This lid closes the gearbox that rocks a toy puppy's head (100,000 a year, indoors); positions are mm behind and right of the neck's axis, heights mm above the joint with the case. Inside are 12.6 mm gears at (21.8, 1.6) and (17, 8), 3.8 and 6.4 high, on 1.5 mm pins; a 15 mm crank gear at (12.5, 0), whose 13 mm disc rises to 7.8; and a 12 mm motor, 10 over its flats, lying 29.4 to 44.4 back and 6.3 left with its axis in the joint, its shaft with a 4.8 mm worm reaching forward to 18.4. Above are a lever with a 2.8 mm hole on the neck's axis, underside at 9.8, pushing sideways with 12 N; a board, underside at 12.6, with screw holes at (24.2, 10.8) and (26, −8.8); and its optical sensor at (21.8, 0), which must tell the white lever from its background; chest screws stand at (7.4, −10.1) and (36, 3.4). The tail's 1.2 mm steel rod sweeps between roof and board, 8.2 to 9.4 high, and the motor's leads rise beside it, 45 back and 6.9 left.

One piece has to cover the gears, hold the motor down and carry both lever and board, so I mould it in ABS with 1.2 mm walls. Its joint lies at the motor's axis, which lets the motor and worm be laid in from above. The roof starts 6.5 mm up, just over the higher gear. Over the motor, though, a solid roof would run from 5 to 7.7 mm up: at 2.7 mm it would sink, and cool about five times as slowly as the 1.2 mm walls. So I hollow that part 1.5 mm deep from above, which leaves 1.2 mm, and carry the board's prop down to the hollow's floor. The hollow ends 42.9 back: the notch for the motor's tags starts at 44.1 and reaches 6 mm up, so a hollow over it would leave a skin of 0.2 mm. Behind the hollow the roof is 1.7 mm thick over the notch, and two small corners beside it stay about 2.4 mm thick, where a sink touches neither motor nor board. A 13.5 mm hole lets the crank's disc through, and a short post reaches down to keep the lower gear in place.

The lever turns on a 2.6 mm pin on a 4.6 mm stub. A rib ties the stub to the gearbox, and a core hollows it against sink marks. At 12 N the pin's root sees about 5 MPa. Two 4.4 mm posts carry the board, and two 1.3 mm ears take the chest screws. The plastic is black, so the white lever stands out under the sensor without a separate mark.

The model, in build123d:

```python
"""Gear case lid. X runs to the rear, Y to the right and Z up; the neck's axis is at X = -50, Y = 0, and the joint with the case at Z = -3.4."""

import math
from build123d import *

RIB = 1.2
DRAFT = 1.0
FAR = 45  # past the lid's top and underside
SCREW = 2
PILOT, CLEAR, BOSS = 1.6, 2.2, 4.4
TUBE = 6.8
SEAT = 1.4
BAY_ROOF = -9.6
MODULE = 0.4
SHIFT = 0.3
PINION_TEETH = 10
WHEEL_TEETH = 30
CRANK_TEETH = 36
LAYER = 2.6
GEAR_PIN = 1.5
MOTOR_D = 12
MOTOR_FLATS = 10
MOTOR_LONG = 15
MOTOR_BOSS = 4
MOTOR_TAGS = 3.8
WORM_R = 2
CASE_FLOOR = BAY_ROOF + RIB
WORM_GEAR_AT, HEAD_MOTOR_X = (-28.2, 1.6), -20.6
CASE_EARS, EAR_THICK = ((-42.6, -10.1), (-14, 3.4)), 1.3
BOARD_POSTS = ((-25.8, 10.8), (-24, -8.8))
BOARD_Z = 9.2
NECK_X = -50
CRANK_FROM_NECK = 12.5
LEVER_Z = 6.4
LEVER_THICK = 1.6
LEVER_PIN = 2.6
LEVER_BOSS = 4.6


def polar(r, angle, about=(0, 0)):
    return (about[0] + r * math.cos(math.radians(angle)), about[1] + r * math.sin(math.radians(angle)))


def bearing(a, b):
    return math.degrees(math.atan2(b[1] - a[1], b[0] - a[0]))


def meet(a, ra, b, rb):
    """The point ra from a and rb from b, left of the line from a to b."""
    d = math.dist(a, b)
    return polar(ra, bearing(a, b) + math.degrees(math.acos((ra * ra + d * d - rb * rb) / (2 * ra * d))), a)


def centres(a, b):
    return MODULE * (a + b) / 2


CRANK_AT = (NECK_X + CRANK_FROM_NECK, 0)
IDLER_AT = meet(CRANK_AT, centres(PINION_TEETH, CRANK_TEETH), WORM_GEAR_AT, centres(PINION_TEETH, WHEEL_TEETH))
WORM_Y, WORM_Z = WORM_GEAR_AT[1] - (MODULE * (WHEEL_TEETH / 2 - SHIFT) + WORM_R), CASE_FLOOR + MOTOR_FLATS / 2
TRAIN_Z = WORM_Z - LAYER / 2
LID_Z = TRAIN_Z + 3 * LAYER
SUB = Mode.SUBTRACT


def box(x0, x1, y0, y1, z0, z1):
    return Solid.make_box(abs(x1 - x0), abs(y1 - y0), abs(z1 - z0), Plane((min(x0, x1), min(y0, y1), min(z0, z1))))


def rod(start, end, d):
    way = Vector(end) - Vector(start)
    return Solid.make_cylinder(d / 2, way.length, Plane(start, z_dir=way))


def pin(at, z0, z1, d):
    return rod((*at[:2], z0), (*at[:2], z1), d)


def post(at, tip, root, d, draft=DRAFT):
    """A round post or core pin along Z, d across at its tip and wider toward its root."""
    long = abs(root - tip)
    return Solid.make_cone(d / 2, d / 2 + long * math.tan(math.radians(draft)), long, Plane((*at[:2], tip), z_dir=(0, 0, root - tip)))


def rib(x0, x1, y0, y1, tip, root, draft=DRAFT):
    """A rib or block along Z, of these sizes at its tip and wider toward its root."""
    (x0, x1), (y0, y1), more = sorted((x0, x1)), sorted((y0, y1)), abs(root - tip) * math.tan(math.radians(draft))
    return Solid.make_loft([Wire.make_polygon([(x0 - e, y0 - e, z), (x1 + e, y0 - e, z), (x1 + e, y1 + e, z), (x0 - e, y1 + e, z)])
                            for z, e in ((tip, 0), (root, more))], ruled=True)


def pilot(at, mouth, end):
    """The hole in which a tapping screw forms its thread."""
    return post(at, end, mouth, PILOT - 0.15, 0.7)


def tip_radius(count):
    return MODULE * (count / 2 + 1 - SHIFT)


def case_form(end, wall):
    """The head gearbox from its joint at the worm's height to end: the room of the gears, or with wall the outside."""
    more = wall + 0.3
    with BuildPart() as form:
        add([post(at, end, WORM_Z, 2 * (tip_radius(count) + more)) for at, count in ((CRANK_AT, CRANK_TEETH), (IDLER_AT, WHEEL_TEETH), (WORM_GEAR_AT, WHEEL_TEETH))])
        add(rib(CRANK_AT[0] - wall, HEAD_MOTOR_X - RIB + wall, WORM_Y - WORM_R - MODULE - more, WORM_GEAR_AT[1], end, WORM_Z))
        if wall:
            add(rib(HEAD_MOTOR_X - wall - 0.1, HEAD_MOTOR_X + MOTOR_LONG + wall, WORM_Y - MOTOR_D / 2 - wall, WORM_Y + MOTOR_D / 2 + wall, end, WORM_Z))
    return form.part


def motor_bay(side, more=0):
    """Half of the motor's cradle, with the notches for its boss, its tags and its leads."""
    back, edge = HEAD_MOTOR_X + MOTOR_LONG, MOTOR_TAGS + 1 + more
    return [rib(HEAD_MOTOR_X, back, WORM_Y - MOTOR_D / 2, WORM_Y + MOTOR_D / 2, WORM_Z + side * MOTOR_FLATS / 2, WORM_Z - side),
            rod((HEAD_MOTOR_X - 2, WORM_Y, WORM_Z), (HEAD_MOTOR_X + 1, WORM_Y, WORM_Z), MOTOR_BOSS + 0.1),
            box(back - 0.3, back + 2, WORM_Y - edge, WORM_Y + edge, WORM_Z - 2.3 - more, LID_Z - 0.5 + more),
            box(back - 0.3, back + 2, WORM_Y - edge, WORM_Y + 1 + more, WORM_Z, FAR)]


def case_ears(z0, z1):
    return [pin(at, z0, z1, TUBE + 0.2) for at in CASE_EARS]


neck, back = (NECK_X, 0), HEAD_MOTOR_X + MOTOR_LONG
motor_roof = WORM_Z + MOTOR_FLATS / 2 + RIB  # top of the wall over the motor
with BuildPart() as lid:
    add(case_form(LID_Z + RIB, RIB))
    add([*case_ears(WORM_Z, WORM_Z + EAR_THICK), *(post(at, BOARD_Z, WORM_Z, BOSS) for at in BOARD_POSTS)])
    add([post(neck, LEVER_Z, WORM_Z, LEVER_BOSS), rib(NECK_X, CRANK_AT[0], -1.5, 1.5, LID_Z + 1, WORM_Z)])  # the neck lever's pivot
    add(pin(neck, LEVER_Z, LEVER_Z + LEVER_THICK - 0.1, LEVER_PIN))
    add(rib(HEAD_MOTOR_X, back - 0.3 - RIB, WORM_Y - MOTOR_D / 2, WORM_Y + MOTOR_D / 2, motor_roof, FAR), mode=SUB)  # hollow against sink marks; it ends a wall ahead of the tags' notch
    add(rib(back - 5, back + 1, WORM_Y + RIB, WORM_Y + RIB + 1, BOARD_Z, motor_roof - 0.1))  # keeps the motor's leads from the tail rod, and props the board
    add([case_form(LID_Z, 0), *motor_bay(1), post(neck, LEVER_Z - SEAT, -FAR, SCREW)], mode=SUB)
    add(post(WORM_GEAR_AT, LID_Z - LAYER + 0.05, LID_Z + 1, 3.6))
    add(pin(CRANK_AT, 0, FAR, MODULE * (CRANK_TEETH - 2 * SHIFT - 2.5) + 0.3), mode=SUB)
    add([*(pin(at, -FAR, FAR, GEAR_PIN + 0.05) for at in (WORM_GEAR_AT, IDLER_AT)), *(pin(at, -FAR, FAR, CLEAR) for at in CASE_EARS)], mode=SUB)
    add([pilot(at, FAR, LID_Z + 0.7) for at in BOARD_POSTS], mode=SUB)

result = lid.part
```
